A small robot's gearbox opens into two halves; this is the half away from the wheel. Distances run from the output shaft's axis toward the motor, and depths from the joint plane.

- Output shaft: 5.5 mm journal, passes through. A gear loose on it ends 7.5 mm deep and has 9.5 mm tip radius.
- Steel gear pin: 2 mm, at 12 mm, foot 8.5 mm deep. It must stand square alone while gears are fitted; the lowest ends 6.5 mm deep and is 13.7 mm across.
- Motor: axis in the joint plane, front face at 24.5 mm, can 20 mm round with flats 15 mm apart, 6.1 mm spigot. Its pinion, 5.75 mm across, goes in with it and reaches to 15 mm. An elastic strap with a 4.8 mm wide window must catch at 29.4 mm.
- Two M3 screws at 20.6 mm, 8.75 mm either side, carry 0.08 N·m into a block whose face lies 9.4 mm deep.
- Two 1.7 mm tapping screws from the other half, at 22.3 mm, 5 mm either side, enter 4 mm.
- Mounting plate: 11.7 mm below the axis.
- 2,000 a year.

The half has to locate shaft, pin and motor together, so I mould it in ABS as one piece, with 0.6 degrees of draft and walls about 1.2 mm thick. The corners by the pegs and the land round the screw holes are solid, up to 3.8 mm thick, so they set the cooling time and may show sink marks.

The shaft runs in a 5.7 mm hole. A boss inside and a collar outside lengthen this bearing to 2.1 mm, and the boss stops 0.2 mm short of the loose gear. The pin's boss has a 1.97 mm bore, 1.9 mm deep, so the pin is pressed in and stands unaided.

A neck grips 11 mm of the can. Its flats stop the motor turning, and its mouth has a lead-in. A ramped hook 1.6 mm high lets the strap slide on and catch.

The M3 screws lie 17.5 mm apart, so 0.08 N·m loads each with only 4.6 N. The tapping screws cut into 1.36 mm holes, 5.5 mm deep. At the far end two 1.4 mm pegs line up the other half. A drilled tab stands out at that end.

The model, in FreeCAD:

```python
"""Inner case, about the output shaft's axis and the joint plane: the motor lies toward -x, and depths run toward -z."""

import math

import FreeCAD as App
import Part
from FreeCAD import Vector

PRESS, LEAD_IN = 0.03, 0.3  # interference of the press fits in plastic, and the chamfer at a bore's mouth
BEARING_D = 5.7
DRAFT = 0.6
SHAFT_DRAFT = 0.55
CASE_FRONT, CASE_REAR, CASE_H, CASE_HALF, CASE_R, CASE_WALL = -25.7, 11.2, 22.6, 9.4, 5, 1.2
CASE_ROOM = CASE_HALF - CASE_WALL
NECK_X, NECK_R, NECK_FLAT, MOTOR_X = -35.5, 11.15, 8.6, -24.5
HOOK_X, HOOK_L, HOOK_W, HOOK_H = -29.4, 3, 4.4, 1.6
MOUNT_X, MOUNT_Y, MOUNT_D = -20.6, 8.75, 3.2
CASE_SCREW_X, CASE_SCREW_Y, CASE_SCREW_D, CASE_SCREW_L, CASE_SCREW_SEAT = -22.3, 5, 1.7, 12, 8
DOWEL_AT, DOWEL_D, DOWEL_H = (8.3, 8.3), 1.4, 1.8
TAB_L, TAB_W, TAB_T, TAB_HOLE = 5, 5, 2.5, 2.8
COLLAR_D = 7.4
COLLAR_H = 0.4
RUN = 0.2
PIN_D = 2
PIN_FOOT = -8.5
PIN_BOSS_Z = -6.6
GEAR_HUB_D = 4.2
MODULE = 0.5
PINION, WHEEL = (12, 0.3, 1.05, 1.5), (36, -0.3, 1.3, 1.3)
PIN_X = -MODULE * (PINION[0] + WHEEL[0]) / 2
IDLER_FOOT = -7.5
IDLER_THRUST_D = 7.4
PASSAGE_Y = 3.3
CAN_R = 10
CAN_FLAT = 7.5
NOSE_BOSS_D = 6.1
UP = Vector(0, 0, 1)
DOWN = Vector(0, 0, -1)


def mirrored(points):
    """An outline from its half on the +y side."""
    return points + [(x, -y) for x, y in reversed(points) if y]


def both_sides(x, y):
    return [(x, -y), (x, y)]


def lead_in(d, x, z):
    """The cone that chamfers the mouth, at height z, of a bore of that diameter."""
    return Part.makeCone(d / 2 + LEAD_IN, d / 2, LEAD_IN, Vector(x, 0, z), DOWN)


def can_section(x, radius, flat):
    """A circle with two flats, across the motor's axis at x."""
    y = math.sqrt(radius**2 - flat**2)
    a, b, c, d = Vector(x, y, flat), Vector(x, -y, flat), Vector(x, -y, -flat), Vector(x, y, -flat)
    return Part.Wire([
        Part.LineSegment(a, b).toShape(),
        Part.Arc(b, Vector(x, -radius, 0), c).toShape(),
        Part.LineSegment(c, d).toShape(),
        Part.Arc(d, Vector(x, radius, 0), a).toShape(),
    ])


def case_outline(z, inset):
    """The case's outline at height z, rounded at the rear."""
    front, rear, y, r = CASE_FRONT + inset, CASE_REAR - inset, CASE_H / 2 - inset, CASE_R - inset
    k = r * (1 - math.sqrt(0.5))
    return Part.Wire([
        Part.LineSegment(Vector(front, -y, z), Vector(rear - r, -y, z)).toShape(),
        Part.Arc(Vector(rear - r, -y, z), Vector(rear - k, -y + k, z), Vector(rear, -y + r, z)).toShape(),
        Part.LineSegment(Vector(rear, -y + r, z), Vector(rear, y - r, z)).toShape(),
        Part.Arc(Vector(rear, y - r, z), Vector(rear - k, y - k, z), Vector(rear - r, y, z)).toShape(),
        Part.LineSegment(Vector(rear - r, y, z), Vector(front, y, z)).toShape(),
        Part.LineSegment(Vector(front, y, z), Vector(front, -y, z)).toShape(),
    ])


def drafted_room(outline, depth):
    """A room down from the joint plane, narrowing by the draft; its outline runs counterclockwise."""
    top = [Vector(x, y, 0) for x, y in outline]
    inset = depth * math.tan(math.radians(DRAFT))
    floor = []
    for i, p in enumerate(top):
        n1 = UP.cross((p - top[i - 1]).normalize())
        n2 = UP.cross((top[(i + 1) % len(top)] - p).normalize())
        floor.append(p + (n1 + n2) * (inset / (1 + n1.dot(n2))) + Vector(0, 0, -depth))
    return Part.makeLoft([Part.makePolygon(top + top[:1]), Part.makePolygon(floor + floor[:1])], True, True)


ROOM_FRONT, ROOM_REAR, ROOM_Y = MOTOR_X + CASE_WALL, CASE_REAR - CASE_WALL, CASE_H / 2 - CASE_WALL
GEAR_ROOM = mirrored([(ROOM_REAR, 4.2), (4.2, ROOM_Y), (-17.8, ROOM_Y), (-17.8, 7.2), (MOUNT_X, PASSAGE_Y)])


def motor_pocket():
    """Its mouth has a lead-in, and its floor leans by the draft."""
    pocket = Part.Face(can_section(NECK_X, CAN_R + 0.1, CAN_FLAT + 0.05)).extrude(Vector(ROOM_FRONT - NECK_X, 0, 0))
    lean = math.tan(math.radians(DRAFT))
    y, z = -15, 12
    side = Part.makePolygon([
        Vector(NECK_X - 1, y, -z),
        Vector(MOTOR_X + (CAN_FLAT - z) * lean, y, -z),
        Vector(MOTOR_X + (CAN_FLAT + z) * lean, y, z),
        Vector(NECK_X - 1, y, z),
        Vector(NECK_X - 1, y, -z),
    ])
    pocket = pocket.common(Part.Face(side).extrude(Vector(0, -2 * y, 0)))
    radius, flat = CAN_R + 0.1 + LEAD_IN, CAN_FLAT + 0.05 + LEAD_IN
    inset = 2 * LEAD_IN * math.tan(math.radians(30))
    mouth = Part.makeLoft([
        can_section(NECK_X, radius, flat),
        can_section(NECK_X + 2 * LEAD_IN, radius - inset, flat - inset),
    ], True, True)
    return pocket.fuse(mouth)


def case_half():
    """What both halves share: shell, neck with its hook, motor pocket and bolt holes."""
    inset = CASE_HALF * math.tan(math.radians(DRAFT))
    half = Part.makeLoft([case_outline(0, 0), case_outline(-CASE_HALF, inset)], True, True)
    half = half.makeFillet(0.5, [e for e in half.Edges if e.CenterOfMass.z < -CASE_HALF + 0.01])

    neck = Part.Face(can_section(NECK_X, NECK_R, NECK_FLAT)).extrude(Vector(MOTOR_X - NECK_X, 0, 0))
    neck = neck.common(Part.makeBox(20, 40, 20, Vector(NECK_X - 1, -20, -20)))

    hook = [(HOOK_X, 0), (HOOK_X, HOOK_H), (HOOK_X - 1, HOOK_H), (HOOK_X - HOOK_L, 0), (HOOK_X, 0)]
    hook = Part.makePolygon([Vector(x, -HOOK_W / 2, -NECK_FLAT - z) for x, z in hook])
    hook = Part.Face(hook).extrude(Vector(0, HOOK_W, 0))

    collar = Part.makeCylinder(COLLAR_D / 2, 2 * COLLAR_H, Vector(0, 0, -CASE_HALF - COLLAR_H))
    half = half.fuse(neck).fuse(hook).fuse(collar).removeSplitter()

    half = half.cut(drafted_room(GEAR_ROOM, CASE_ROOM))
    # passage for the motor's pinion
    passage = mirrored([(MOUNT_X + 1, PASSAGE_Y), (ROOM_FRONT, PASSAGE_Y)])
    half = half.cut(drafted_room(passage, CASE_ROOM - 1.4))
    half = half.cut(motor_pocket())
    half = half.cut(Part.makeCylinder(NOSE_BOSS_D / 2 + 0.05, 2 * CASE_WALL, Vector(MOTOR_X, 0, 0), Vector(1, 0, 0)))

    r = MOUNT_D / 2 + 0.05
    r_end = r - CASE_HALF * math.tan(math.radians(SHAFT_DRAFT))
    for x, y in both_sides(MOUNT_X, MOUNT_Y):
        half = half.cut(Part.makeCone(r, r_end, CASE_HALF, Vector(x, y, 0), DOWN))
    return half.removeSplitter()


case = case_half()
thrust_z = IDLER_FOOT - RUN
case = case.fuse(Part.makeCylinder(IDLER_THRUST_D / 2, CASE_WALL, Vector(0, 0, thrust_z), DOWN))
case = case.cut(Part.makeCylinder(BEARING_D / 2, 30, Vector(0, 0, -15)))
case = case.cut(lead_in(BEARING_D, 0, thrust_z))

# the gear pin is pressed home in this boss, and stands square while the gears go on
pin_top = Vector(PIN_X, 0, PIN_BOSS_Z)
case = case.fuse(Part.makeCylinder(GEAR_HUB_D / 2, PIN_BOSS_Z - PIN_FOOT, pin_top, DOWN))
case = case.cut(Part.makeCylinder((PIN_D - PRESS) / 2, PIN_BOSS_Z - PIN_FOOT, pin_top, DOWN))
case = case.cut(lead_in(PIN_D - PRESS, PIN_X, PIN_BOSS_Z))

case = case.fuse(Part.makeBox(TAB_L + 0.5, TAB_W, TAB_T, Vector(CASE_REAR - 0.5, -TAB_W / 2, -TAB_T)))
case = case.cut(Part.makeCylinder(TAB_HOLE / 2, 30, Vector(CASE_REAR + TAB_L / 2, 0, -15)))

for x, y in both_sides(CASE_SCREW_X, CASE_SCREW_Y):
    case = case.cut(Part.makeCylinder(0.8 * CASE_SCREW_D / 2, CASE_SCREW_L - CASE_SCREW_SEAT + 1.5, Vector(x, y, 0), DOWN))
for x, y in both_sides(*DOWEL_AT):
    case = case.fuse(Part.makeCylinder(DOWEL_D / 2, DOWEL_H, Vector(x, y, 0)))
case = case.removeSplitter()
case = case.makeChamfer(0.3, [e for e in case.Edges if e.CenterOfMass.z > DOWEL_H - 0.01])

result = case
Part.show(result)
```
